- Upright rod in a helicopter's rotor head. It carries the swashplate's movement to the pitch arm of one blade.
- Distance between the two ball centres: 143.6 mm at the middle setting.
- The rod ends are bought. From ball to lock-nut face is 17 mm, and a 12 mm shank follows. The lower shank is M5 × 0.8, the upper M5 × 0.5, both right-handed.
- The arm on the blade is 54 mm long. Both blades must fly in one track, so the crew needs steps well under half a degree, set without taking the rod off.
- Load: 150 N push and pull, once a turn at 857 rpm.
- Rain and dust.
- 60 a year.

Fine adjustment in place is the real task. With both threads right-handed but of different pitch, one turn of the rod changes its length by 0.8 − 0.5 = 0.3 mm. On a 54 mm arm that is 0.32° of blade pitch, and half a turn gives 0.16°.

To turn it, the crew needs a hold: two flats, 7 mm apart and 12 mm long, lie at the middle for a thin spanner.

The body is 8 mm round 7075, turned and anodised. Its length is 143.6 − 2 × 17 = 109.6 mm. Threads 14 mm deep take the 12 mm shanks with room to adjust.

The wall round an M5 thread is 1.5 mm, with 30.6 mm² of metal. There 150 N makes 5 MPa, low enough for a load that returns 857 times a minute. Buckling would need several kilonewtons. A thinner rod would save a few grams and leave little wall at the threads.

The part in build123d (millimetres):

```python
"""Pitch link. M5 below and M5 x 0.5 above: a turn by its flats tracks the blade by 0.3 degrees."""

from build123d import *

SWASH_Z = 852
SWASH_UPPER = 54
ROD_END = 17
TRACKING_PITCH = 0.5
HUB_Z = 991
FLAP_X = 38
CONING = 1
PITCH = 5
PITCH_BALL_X = 10  # outboard of the teeter pin, so that a blade that teeters up loses pitch
DOWN = (Align.CENTER, Align.CENTER, Align.MAX)
CUT = Mode.SUBTRACT
COARSE = {3: 0.5, 4: 0.7, 5: 0.8, 6: 1, 8: 1.25, 10: 1.5, 12: 1.75}


def outline(points):
    """A sketch through points (x, y), or (x, y, radius) where the corner is round."""
    if sum(a[0] * b[1] - a[1] * b[0] for a, b in zip(points, points[1:] + points[:1])) < 0:
        points = points[::-1]
    with BuildSketch(mode=Mode.PRIVATE) as sketch:
        Polygon(*[p[:2] for p in points], align=None)
        for p in points:
            if len(p) > 2:
                fillet(sketch.vertices().sort_by_distance((*p[:2], 0))[0], p[2])
    return sketch.sketch


def turned(start, outside, inside=(), edge=0.5, roots=None):
    """Revolves steps (diameter, up to z) about Z, in the open part; the edges that stand out are chamfered, and roots gives the radius at a shoulder's z."""
    def side(steps):
        return [(d / 2, z) for (d, to), low in zip(steps, [start] + [s[1] for s in steps]) for z in (low, to)]
    sharp = [Vector(p) for p in side(outside) + side(inside or [(0, outside[-1][1])])[::-1]]
    points = []
    for a, b, c in zip(sharp[-1:] + sharp[:-1], sharp, sharp[1:] + sharp[:1]):
        size = min(edge, 0.4 * (a - b).length, 0.4 * (c - b).length)
        if size and b.X and (b - a).cross(c - b).Z > 0:
            points += [tuple(b + (p - b).normalized() * size)[:2] for p in (a, c)]
        else:
            points.append((b.X, b.Y, roots[b.Y]) if roots and b.Y in roots else (b.X, b.Y))
    return revolve(Plane.XZ * outline(points), Axis.Z)


def holes(places, diameter, depth):
    """Holes down the Z axis of each place, in the open part."""
    with Locations(*places):
        Cylinder(diameter / 2, depth, align=DOWN, mode=CUT)


def tapped(places, size, depth):
    """Blind tapped holes, drilled two pitches deeper than the thread."""
    holes(places, size, depth)
    holes(places, round(size - COARSE[size] + 0.001, 1), depth + 2 * COARSE[size])


def block(x, y, z, mode=Mode.ADD):
    """A box between two values on each axis, in the open part."""
    with Locations((sum(x) / 2, sum(y) / 2, sum(z) / 2)):
        Box(abs(x[1] - x[0]), abs(y[1] - y[0]), abs(z[1] - z[0]), mode=mode)


SPINDLE = Pos(FLAP_X, 0, HUB_Z) * Rot(0, -CONING, 0)


def spot(place, x=0, y=0, z=0):
    """A point of a place, in the aircraft's frame."""
    return (place * Pos(x, y, z)).position


def link_rod(length):
    with BuildPart() as part:
        turned(0, [(8, length)])
        tapped([Rot(180, 0, 0), Pos(0, 0, length)], 5, 14)
    return part.part


GRIP = SPINDLE * Rot(-PITCH, 0, 0)
PITCH_LINK = (Vector(0, -SWASH_UPPER, SWASH_Z), spot(GRIP, PITCH_BALL_X - FLAP_X, -SWASH_UPPER))
PITCH_ROD = (PITCH_LINK[1] - PITCH_LINK[0]).length - 2 * ROD_END

with BuildPart() as link:
    add(link_rod(PITCH_ROD))
    holes([Pos(0, 0, PITCH_ROD)], 5 - TRACKING_PITCH, 14 + 2 * COARSE[5])
    for side in (-1, 1):
        block((side * 3.5, side * 5), (-4, 4), (PITCH_ROD / 2 - 6, PITCH_ROD / 2 + 6), CUT)

result = link.part
```
